The operator's controls sit in a rounded corner of a mobile robot, behind a window in its cover: three push buttons and a key switch, all for 22 mm holes, with 28 mm nuts and up to 30 mm of depth behind. Nothing may stand out past the cover, where pallets would catch it.

Datum: the centre of the corner's rounding, on top of the sheet floor. Outward is along the corner's diagonal. The cover's inside has a 60 mm radius about the datum and runs on into flat walls both ways. Its window is open from 7 to 60 mm high, round the whole rounding and 4 mm into each flat wall. The floor has two M4 clearance holes, 3 mm inboard of the datum and 20 to each side, reached from below. A frame post stands 61 mm inboard, and the roof is 82 mm up.

Somebody will lean on a switch with 100 N. Indoors, 500 a year.

A recessed face protects the switches. I put it 15 mm outboard of the datum, 45 mm behind the cover's crown, which also leaves room for the switches ahead of the post.

Three buttons stand in a row, 30 mm apart and 21 mm up. The key switch sits above, 47 mm up and midway between two of them. All neighbours are then 30 mm apart, and the 28 mm nuts clear each other by 2.

The piece is a channel of 2 mm 5052 aluminium, laser-cut, bent and powder-coated black. Its cheeks reach forward to 0.6 mm from the cover's flat walls, so that one doesn't see past the panel into the robot. The face ends 66 mm up, below the roof.

A foot 88 mm wide bends back along the floor and takes two M4 clinch nuts for screws from below. 100 N on the key switch acts about 45 mm above that bend: 4.5 N m, or 77 MPa.

The part in CadQuery (millimetres):

```python
"""Control panel. Stands across a corner's diagonal, which is its x.

z counts from the ground under the robot: the datum, on top of the sheet floor, is at (0, 0, 222).
"""

import math
import cadquery as cq

SHEET = 2
CLINCH_HOLE = {4: 5.4, 5: 6.4}
BAND_Z = 220
COVER_TOP = 288
PANEL_U = 15
PANEL_HALF = 50
PANEL_FOOT = [(-3, -20), (-3, 20)]
PANEL_SWITCHES = [(-30, 243), (0, 243), (30, 243), (15, 269)]


def block(x, half, radius):
    """Upright block from x to the panel's front edges, with its two corners at x rounded."""
    return (
        cq.Workplane("XY", origin=(x, 0, bend_z))
        .box(32 - x, 2 * half, COVER_TOP - bend_z, centered=(False, True, False))
        .edges("|Z and <X")
        .fillet(radius)
    )


back, floor, half = PANEL_U - SHEET, BAND_Z + SHEET, PANEL_HALF + SHEET
bend_z = floor + 2 * SHEET
bend_x = back - SHEET
diagonal = math.sqrt(0.5)

# Upright panel with a bent side at each end
panel = block(back, half, 2 * SHEET).cut(block(PANEL_U, PANEL_HALF, SHEET))

# Foot, bent back from the lower edge
foot = (
    cq.Workplane("XZ")
    .moveTo(back, bend_z)
    .threePointArc(
        (bend_x + SHEET * diagonal, bend_z - SHEET * diagonal),
        (bend_x, floor + SHEET),
    )
    .lineTo(bend_x - 23, floor + SHEET)
    .lineTo(bend_x - 23, floor)
    .lineTo(bend_x, floor)
    .threePointArc(
        (bend_x + 2 * SHEET * diagonal, bend_z - 2 * SHEET * diagonal),
        (PANEL_U, bend_z),
    )
    .close()
    .extrude(44, both=True)
)

switch_holes = (
    cq.Workplane("YZ", origin=(back, 0, 0))
    .pushPoints(PANEL_SWITCHES)
    .circle(22.3 / 2)
    .extrude(SHEET)
)
foot_holes = (
    cq.Workplane("XY", origin=(0, 0, floor))
    .pushPoints(PANEL_FOOT)
    .circle(CLINCH_HOLE[4] / 2)
    .extrude(SHEET)
)

result = panel.union(foot).cut(switch_holes).cut(foot_holes)
```
